Each tool mount of a transfer robot has an upper and a lower aluminium block, kept 32 mm apart so that vacuum parts fit between them. Three of these parts join the blocks, at (−30, 11), (30, 11) and (0, −9) mm from the mount's centre. They must hold the lower block in line with the upper one, since it locates the pickup arm. The upper block is 22 mm thick there and the lower one 24; both can be bored from the gap, and screws can pass through from outside. The lower block carries 4 kg, which an emergency stop may slow at about 50 m/s², or 200 N sideways. Mass counts, as the mount travels at 3.8 m/s. Two mounts a machine make 720 a year.

The spacer has to be light, equal in length to its fellows and good at locating. 6061 aluminium, turned from 15 mm bar, does this; the second end is faced to length, so three posts keep the blocks parallel at 32 mm.

At each end a spigot, 9.98 mm across and 3 long, sits in a bored seat. It locates the blocks, so the screw doesn't have to. Friction under the clamped shoulders takes the side load: at 10 kN a screw and a coefficient of only 0.1, three posts hold 3 kN against 200 N. A 6.6 mm hole runs through for an M6 screw that clamps both blocks and the post together. The ring-shaped shoulder round each spigot carries that clamping force: 10 kN over the 79 mm² that lie outside the seat's 0.3 mm chamfer is 127 MPa, about half the alloy's yield strength. A thinner bar would leave too little shoulder outside the spigot.

The part in build123d (millimetres):

```python
"""Tool post, about its own axis, with its lower shoulder at z = 0. A spigot at each end locates it in the upper and in the lower block."""

from build123d import *

CLEAR = {3: 3.4, 4: 4.5, 5: 5.5, 6: 6.6, 8: 9, 10: 11, 12: 13.5}
TOOL_POST_D = 15
TOOL_POST_L = 32
TOOL_SPIGOT = (10, 3)


def outline(corners, r=0):
    """A flat face through the corners (x, y) or (x, y, radius)."""
    with BuildSketch() as shape:
        area = sum(a[0] * b[1] - a[1] * b[0] for a, b in zip(corners, corners[1:] + corners[:1]))
        Polygon(*[corner[:2] for corner in (corners if area > 0 else corners[::-1])], align=None)
        for x, y, *own in corners:
            if radius := own[0] if own else r:
                fillet(shape.vertices().sort_by_distance((x, y, 0))[0], radius)
    return shape.sketch


def turned(profile, mode=Mode.ADD):
    """Revolves the corners (diameter, z) about z."""
    revolve(Plane.XZ * outline([(d / 2, *rest) for d, *rest in profile]), Axis.Z, mode=mode)


d, reach = TOOL_SPIGOT[0] - 0.02, TOOL_SPIGOT[1]
end = [(CLEAR[6], -reach), (d - 0.6, -reach), (d, 0.3 - reach), (d, 0), (TOOL_POST_D - 0.4, 0), (TOOL_POST_D, 0.2)]
with BuildPart() as post:
    turned(end + [(across, TOOL_POST_L - z) for across, z in reversed(end)])

result = post.part
```
